On each camshaft of a walking robot, three cams and legs are stacked between two ball bearings. A part at each end of the stack must keep it in place without rubbing on anything that stands still.

- Shaft: 12.7 mm nominal.
- Between the last cam's face and the bearing, or a shim on its inner ring, there are 4.96 mm, of which 0.2 mm must stay as play.
- The bearing's inner ring turns with the shaft and is 18 mm across. Outside it lie a fixed seal and a flange 31.12 mm across, flush with the ring.
- The cam's hub is 22 mm across. The cam is 95 mm across and eccentric by 19.05 mm, and the leg runs round it.
- Side forces are light, at 550 rpm, with no grease.
- Eight a year; keep them light.

The part must touch only what moves, so it has two diameters. A 17 mm hub meets the 18 mm inner ring and stays off the seal. A 63 mm disc, 2 mm thick, covers the cam's hub and the face round it. Where the cam's edge is nearest to the shaft, 28.45 mm from its axis, the disc reaches 3 mm past it, onto the leg. Behind the disc, 2.76 mm of air separates it from the fixed flange.

The total length is 4.76 mm, which leaves the 0.2 mm of play. If the stack comes out thick, the hub can be faced back.

HDPE slides dry on the leg and is light. The disc is drilled and turned on the bar in one chucking, then parted off to length. The 12.8 mm bore slips over the shaft. It needs no key, since it is held between cam and bearing.

The model, in FreeCAD:

```python
"""End disc. Closes a stack of cams; its hub bears on the bearing's inner ring only, and is faced back if the plate of legs or cams runs thick."""

import FreeCAD as App
import Part
from FreeCAD import Vector

POD_GAP = 54.6
FLANGE_T = 1.59
LEG_T = 12.7
WASHER_D, WASHER_T, STACK_PLAY = 63, 1.5, 0.1
LAYER_PITCH = LEG_T + WASHER_T + 2 * STACK_PLAY
STACK = 2 * LAYER_PITCH + LEG_T
DISC_T, DISC_HUB_D, DISC_BORE = 2, 17, 12.8
DISC_LENGTH = (POD_GAP - STACK) / 2 - FLANGE_T - 2 * STACK_PLAY


def turned(points):
    """The half section of a round piece, from (diameter, z) pairs."""
    corners = [Vector(d / 2, 0, z) for d, z in points]
    return Part.Face(Part.makePolygon(corners + corners[:1]))


section = turned([(DISC_BORE, 0), (WASHER_D, 0), (WASHER_D, DISC_T), (DISC_HUB_D, DISC_T), (DISC_HUB_D, DISC_LENGTH), (DISC_BORE, DISC_LENGTH)])
result = section.revolve(Vector(0, 0, 0), Vector(0, 0, 1), 360)
Part.show(result)
```
